Between a breaker's spring-loaded cradle and its light trip shaft sits a claw that must cut the latch force to about a quarter. It turns on an 11.94 mm rod. Take "up" as the line from this rod to the cradle's pivot. The cradle's nose, 4.5 mm thick and 6 mm wide, reaches down to 9.5 mm above the rod; its front face lies 1.5 mm in front and pushes forward with 520 N. The trip shaft, 11.94 mm in diameter, is centred 39.7 mm in front and 6 mm below; beside the claw a little over half of it is cut away on the rear side, so that it lets the claw pass when turned. Once the shaft lets go, the claw swings 32° onto a 10 mm rubber bumper, its face centred 13.9 mm below and 11.4 mm behind, and leaning 5.7° from "up" with its upper edge forward. A light spring on a 3 mm peg, 15 mm above and 10 mm behind, holds it open until the nose, driven rearward, closes it again. Yearly need: 2,000.

A lever with a short and a long arm does the reduction: 520 × 9.5/39.7 = 124 N at the trip shaft, with the load at the nose's tip.

- **Tooth:** it overlaps the nose by 2 mm. Over the 6 mm plate that is 520/(2 × 6) = 43 MPa, but the faces slide under this load at every trip. So the claw is 42CrMo4, laser-cut and hardened, with its 12 mm pivot bore ground afterwards.
- **Mouth:** 5.4 mm from front to rear for the 4.5 mm nose, which leaves 0.9 mm free.
- **Rear jaw:** it reaches further out than the tooth. The returning nose therefore meets it first and turns the claw shut, with no separate reset part.
- **Tail:** it ends 40 mm from the pivot, only 0.3 mm past the shaft's centre, so a small turn of the shaft releases it.
- **Heel:** a flat that lies square on the bumper after 32° of swing, so the rubber is not struck by a corner.

The part in CadQuery (millimetres):

```python
"""Claw. The freed nose turns it open onto its heel; on resetting, the nose pushes its rear jaw and the tail snaps past the trip shaft.

Drawn latched, from the rod's axis: x is up, y to the front.
"""

import math

import cadquery as cq

SPLIT = 81


def turned(point, angle):
    a = math.radians(angle)
    return cq.Vector(point.x * math.cos(a) - point.y * math.sin(a), point.x * math.sin(a) + point.y * math.cos(a))


def heading(way):
    return math.degrees(math.atan2(way.y, way.x))


PIVOT = cq.Vector(255, 88)
THICK = 6
SHAFT = 12
KNEE_BORE = 11
EYE_WALL = 3.5
HUB = 10.5
KNEE_ON = PIVOT + cq.Vector(11, 3)
CRADLE_AT = KNEE_ON + turned(cq.Vector(KNEE_BORE / 2 + EYE_WALL + HUB, 0), -12)
CLAW_AT = cq.Vector(175, 98)
NOSE = cq.Vector(9.5, 1.5)
NOSE_T = 4.5
BITE = 2
CLAW_TAIL = 40
CLAW_SWING = 32
CLAW_WAY = heading(CRADLE_AT - CLAW_AT)
PEG = 3
CLAW_PEG = cq.Vector(15, -10)
BRIDGE_T = 4
BUMPER_Z = 160
BUMPER = (10, 3)


def outline(corners, t):
    """A plate through corners (x, y) or (x, y, radius)."""
    body = cq.Workplane("XY").polyline([c[:2] for c in corners]).close().extrude(t)
    for x, y, r in (c for c in corners if len(c) == 3):
        body = body.edges(cq.selectors.NearestToPointSelector((x, y, t / 2))).fillet(r)
    return body


def plate(corners, t, holes=()):
    part = outline(corners, t)
    for at, d in holes:
        part = part.cut(cq.Workplane("XY").moveTo(*at).circle(d / 2).extrude(t))
    return part


def xy(point, *radius):
    return point.x, point.y, *radius


heel = [turned(cq.Vector(BUMPER_Z + z, SPLIT + BRIDGE_T + BUMPER[1] + d) - CLAW_AT, -CLAW_WAY - CLAW_SWING) for z, d in ((-4, 5), (-4, 0), (12, 0))]
throat, jaw = NOSE.x - 0.8, NOSE.y - NOSE_T - 0.9
corners = [(0, CLAW_TAIL), (0, CLAW_TAIL - 4), (-3, 10, 8), xy(heel[0], 2), xy(heel[1], 2), xy(heel[2], 6), (CLAW_PEG.x + 5.5, CLAW_PEG.y - 6, 4), (CLAW_PEG.x + 4, jaw - 3.6, 3),
           (throat, jaw, 1), (throat, NOSE.y, 0.5), (NOSE.x + BITE, NOSE.y), (NOSE.x + 1, 6, 4), (6, 12, 8), (3.5, CLAW_TAIL - 1, 1.5)]

result = plate(corners, THICK, [((0, 0), SHAFT), (xy(CLAW_PEG), PEG)])
```
